The cap closes a magnet housing and holds the bearing of the magnet that turns inside. z = 0 is the housing's top face; mm.

- Housing: 30 mm bore; M2.5 threads at x ±12, y ±14.2; a 2 mm dowel at (13.3, 10.9) that passes up through the cap.
- Magnet: Ø29.2, top at −5.5, running 0.4 clear of the bore, so the bearing must be true to it.
- Bearing: 19 outside, 5 wide, from −2.5 to 2.5. The magnet loads it both up and down.
- Motor flange: underside at 3, with a 26 mm recess to be centred on the bearing. A stop arm turns in the recess from 4.9 up.
- Sensor boards, 10 wide, stand at y ±15.1 and outward, from 0.3 up.
- All of it goes into a 31.1 × 38.1 socket.
- The cap spans both magnetic poles and must not join them. 200 a year.

Concentricity decides how this is made. The 29.96 mm pilot, the 19 mm bearing seat, the ring groove and the 25.96 mm spigot are all turned in one chucking, so magnet bore, bearing and motor flange share one axis. The outline and small holes follow on the mill.

6061 aluminium does not carry flux between the poles, and it is stiff enough for a plate clamped at four points.

The bearing is held upward by a shoulder 1.5 mm thick with a 16.5 mm hole, and downward by a snap ring in a 19.6 mm groove. The pilot goes 5 mm into the bore and stops 0.5 mm above the magnet. The spigot rises 1 mm into the flange's recess, 0.9 mm short of the turning arm.

The plate is 30.6 × 35.6 × 3 mm, with a notch on each y side for the sensor boards. The dowel's hole is 2.1 mm, an easy fit, since the pilot does the centring.

The part in build123d (millimetres):

```python
"""Bearing cap. Its pilot centres it in the magnet bore, and its spigot centres the motor flange."""

from build123d import *

CLEAR = {2: 2.2, 2.5: 2.7, 3: 3.4, 4: 4.5, 6: 6.6}
LEAD_IN = 0.3
FOOT_H = 5
HOUSING_TOP = 38.1
HOUSING_R = 4.5
BORE_D = 30
LEDGE_H = 1
STACK_X = 12
STACK_Y = 14.2
CLOCK_AT = (13.3, 10.9)
CLOCK_D = 2
CLOCK_HOLE_D = 2.1
DISC_T = 0.5
FIXED_MAGNET_H = 11.3
TURNING_MAGNET_H = 13.7
WASHER_T = 0.5
END_PLAY = 0.6
INSERT_COLLAR_H = 3
BEARING_D = 19
BEARING_W = 5
BORE_GROOVE_D = 19.6
BORE_RING_T = 1
RING_PLAY = 0.1
PLATE_W, PLATE_L = 30.6, 35.6
PILOT_PLAY = 0.04
CAP_T, CAP_PILOT_H, CAP_SPIGOT_H, CAP_HOLE_D = 3, 5, 1, 16.5
CHAMBER_D = 26
LEG_W = 10
LEG_Y = 15.1
LEG_PLAY = 0.4
LEG_SEAT_R = 1.7


def corners(x, y):
    return [(x, y), (-x, y), (-x, -y), (x, -y)]


DISC_Z = FOOT_H + LEDGE_H
FIXED_Z = DISC_Z + DISC_T
WASHER_Z = FIXED_Z + FIXED_MAGNET_H
TURNING_Z = WASHER_Z + WASHER_T + END_PLAY
BEARING_Z = TURNING_Z + TURNING_MAGNET_H + INSERT_COLLAR_H
BEARING_TOP = BEARING_Z + BEARING_W
STACK_SCREWS = corners(STACK_X, STACK_Y)
ABOVE = (Align.CENTER, Align.CENTER, Align.MIN)
BELOW = (Align.CENTER, Align.CENTER, Align.MAX)


def blind(d, depth):
    Cylinder(d / 2, depth, align=BELOW, mode=Mode.SUBTRACT)


def sink(d):
    Cone(0, d / 2, d / 2, align=BELOW, mode=Mode.SUBTRACT)


def plate_outline():
    """Cap and flange follow the housing's top, with a seat over each pole for a sensor board."""
    with BuildSketch() as outline:
        RectangleRounded(PLATE_W, PLATE_L, HOUSING_R)
        with Locations((0, -LEG_Y - LEG_W / 2), (0, LEG_Y + LEG_W / 2)):
            RectangleRounded(LEG_W + LEG_PLAY + 2 * LEG_SEAT_R, LEG_W, LEG_SEAT_R, mode=Mode.SUBTRACT)
    return outline.sketch


with BuildPart() as cap:
    extrude(plate_outline(), CAP_T, dir=(0, 0, 1))
    Cylinder((BORE_D - PILOT_PLAY) / 2, CAP_PILOT_H, align=BELOW)
    Cylinder((CHAMBER_D - PILOT_PLAY) / 2, CAP_T + CAP_SPIGOT_H, align=ABOVE)
    chamfer(cap.faces().sort_by(Axis.Z)[-1].edges(), LEAD_IN)
    with Locations((0, 0, BEARING_TOP - HOUSING_TOP)):
        blind(BEARING_D, CAP_PILOT_H + CAP_T)  # K7 for bearing 6800
    with Locations((0, 0, BEARING_Z - HOUSING_TOP)):
        blind(BORE_GROOVE_D, BORE_RING_T + RING_PLAY)
    Hole(CAP_HOLE_D / 2)
    chamfer(cap.faces().sort_by(Axis.Z)[0].edges(), LEAD_IN)
    with Locations(*STACK_SCREWS):
        Hole(CLEAR[2.5] / 2)
    with Locations((*CLOCK_AT, CAP_T)):
        blind(CLOCK_HOLE_D, CAP_T)
        sink(CLOCK_D + 2 * LEAD_IN)

result = cap.part
```
